A sheet metal motor cover ends in a removable lid, and coolant must not creep in round it.

- Cover outline, from its lower front corner: (0, 0), (400, 0), (400, 292), (158, 318), (0, 306) mm, with rounded corners. Its wall is 2 mm thick.
- The 2 mm steel lid lies on the wall's edge. A frame inside the wall stands 2 mm behind the lid, and its window begins 22 mm in from the outline. The seal goes between lid and frame.
- Eight M4 screws pass through, 13 mm in from the outline: one at each corner, and one midway along the front, bottom and rear sides. The widest gap between them is 230 mm.
- The lid must not bulge.
- Splashes only, no pressure. The lid comes off for service.
- 60 a year.

With screws up to 230 mm apart, a thin lid cannot press hard on a seal. Solid rubber would bow it outward. Closed-cell foam yields to a light load and still keeps water out.

The gap is 2 mm and the foam 3 mm thick, so it is squeezed by a third. The lid stops on the wall's edge. But the screws stand 11 mm inside the wall, with only foam under the lid there. At 0.8 N m a screw pulls with about 1000 N, which would dish the lid by some 0.4 mm and crush the foam round it. So the screws are tightened only until the lid touches the wall's edge, and low-strength thread locker holds them.

The seal is one closed band without joints, cut by a plotter's knife from sheet, which needs no die at this number. A laser does not suit the usual foams that stand oily coolant: chloroprene, and nitrile rubber with PVC, give off hydrogen chloride when burnt. It starts 3 mm in from the outline, 1 mm clear of the wall, and ends at the frame's window. That makes it 19 mm wide. The 4.5 mm screw holes lie near its middle, with foam on both sides of each.

The part in build123d (millimetres):

```python
"""Lid gasket, as cut, before the lid squeezes it.

x runs outward through the lid, y to the rear, z up. The lower front corner of the cover's outline lies at y = -168, z = 241,
and the gasket's seat on the frame at x = 756.
"""

from dataclasses import dataclass
from math import radians, sin, tan
from build123d import *

FOAM = 3
FOAM_GAP = 2
TAIL_X = (420, 508)
SHEET, FLANGE_SHEET = 2, 3
TAIL_COVER_X, TAIL_COVER_BEND = 760, 13
TAIL_COVER = [(-168, 241), (232, 241), (232, 533), (-10, 559), (-168, 547)]
LEFT = (-1, 0, 0)
CLEARANCE = {3: 3.4, 4: 4.5, 5: 5.5, 6: 6.6, 8: 9, 10: 11, 12: 13.5, 16: 17.5}
DRILL_POINT = 0.3  # of the diameter, at 118 degrees
COUNTERBORE = {4: 8, 5: 10, 6: 11, 8: 14, 10: 18, 12: 22, 16: 26}


def at_x(x):
    """Sketch plane with coordinates y, z; it faces +x."""
    return Plane.YZ.offset(x)


def outline(points, radius=0):
    """A polygon whose corners are rounded; a third number at a point is that corner's own radius."""
    if sum(p[0] * q[1] - q[0] * p[1] for p, q in zip(points, points[1:] + points[:1])) < 0:
        points = points[::-1]
    ends, edges = [], []
    for before, here, after in zip(points[-1:] + points[:-1], points, points[1:] + points[:1]):
        p, r = Vector(here[:2]), here[2] if len(here) > 2 else radius
        u, v = (Vector(before[:2]) - p).normalized(), (Vector(after[:2]) - p).normalized()
        half = radians(u.get_angle(v)) / 2
        ends.append((p + u * r / tan(half), p + (u + v).normalized() * (r / sin(half) - r), p + v * r / tan(half), r))
    for (start, middle, end, r), following in zip(ends, ends[1:] + ends[:1]):
        if r:
            edges.append(Edge.make_three_point_arc(start, middle, end))
        if (following[0] - end).length > 1e-6:
            edges.append(Edge.make_line(end, following[0]))
    return Face(Wire(edges))


def disc(d, centre=(0, 0)):
    return Face(Wire.make_circle(d / 2)).moved(Location(centre))


def inset(points, by, closed=True):
    """The line that runs at a distance on the left of the given one."""
    out = []
    for k, p in enumerate(points):
        legs = [(points[k - 1], p)] * (closed or k > 0) + [(p, points[(k + 1) % len(points)])] * (closed or k < len(points) - 1)
        normals = [Vector(a[1] - b[1], b[0] - a[0]).normalized() for a, b in legs]
        mitre = (normals[0] + normals[-1]) / (1 + normals[0].dot(normals[-1]))
        out.append((p[0] + by * mitre.X, p[1] + by * mitre.Y))
    return out


@dataclass(frozen=True)
class Holes:
    """Like holes: their mouths, the way into the metal, the drilled size, and what is done to them after."""
    name: str
    at: list
    way: tuple
    d: float
    depth: float
    through: bool = False
    tap: float = 0
    pitch: float = 0
    thread: float = 0
    head: tuple = ()  # counterbore: diameter, depth
    sink: float = 0  # countersink, 90 degrees
    reamed: bool = False
    pointed: bool = False  # the counterbore ends in the point of a twist drill

    def places(self, above=0):
        """Where a screw bears: on the mouth or on the floor of the counterbore."""
        sunk = (self.head[1] if self.head else 0) - above
        return [Plane(Vector(p) + Vector(self.way) * sunk, z_dir=-Vector(self.way)).location for p in self.at]


def clear(name, size, at, way, depth, sunk=0, countersunk=False):
    return Holes(name, at, way, CLEARANCE[size], depth, True, head=(COUNTERBORE[size], sunk) if sunk else (), sink=2.24 * size * countersunk)


def drill(*tables, above=2):
    """Cuts tables of holes out of the piece that is being built."""
    cutters = []
    for holes in tables:
        steps = [s for s in (holes.head, (holes.tap, holes.thread), (holes.d, holes.depth + holes.through / 2)) if s and s[0]]
        if holes.through and holes.tap:
            steps = steps[:-2] + [(holes.tap, steps[-1][1])]
        points, z = [(0, -above)], -above
        if holes.sink:
            z = (holes.sink - steps[0][0]) / 2
            points += [(holes.sink / 2, -above), (holes.sink / 2, 0)]
        for d, depth in steps:
            points += [(d / 2, z), (d / 2, depth)]
            z = depth + holes.pointed * DRILL_POINT * (d - holes.d)
        cutter = Solid.revolve(Plane.XZ * outline(points + [(0, z)]), 360, Axis.Z)
        cutters.append([cutter.moved(Plane(p, z_dir=holes.way).location) for p in holes.at])
    for same in cutters:
        add(same, mode=Mode.SUBTRACT)


def flat_piece(face, thick, *tables):
    with BuildPart() as piece:
        extrude(face, thick)
        drill(*tables)
    return piece.part


def gasket_outline(rim, window, screws):
    """A gasket's face on its seat, with the holes of screws that come through it."""
    seat = Plane(rim.center(), z_dir=-Vector(screws.way))
    holes = [seat * disc(screws.d, tuple(seat.to_local_coords(Vector(p)))[:2]) for p in screws.at]
    return (rim - [window, *holes]).faces()[0]


TAIL_WALL_X = (TAIL_X[1] + FLANGE_SHEET, TAIL_COVER_X - SHEET)
TAIL_FRAME_X = TAIL_WALL_X[1] - FOAM_GAP
TAIL_LID_AT = inset(TAIL_COVER, 13)
TAIL_LID_HOLES = clear("screws", 4, [(TAIL_COVER_X, *p) for p in TAIL_LID_AT + [tuple((a + b) / 2 for a, b in zip(TAIL_LID_AT[k - 1], TAIL_LID_AT[k])) for k in (0, 1, 2)]], LEFT, SHEET)


def tail_frame_lines(x, gap):
    """The rim and the window of what lies inside the wall."""
    return at_x(x) * outline(inset(TAIL_COVER, SHEET + gap), TAIL_COVER_BEND), at_x(x) * outline(inset(TAIL_COVER, 22), 10)


def lid_gasket_outline():
    return gasket_outline(*tail_frame_lines(TAIL_FRAME_X, 1), TAIL_LID_HOLES)


result = flat_piece(lid_gasket_outline(), FOAM)
```
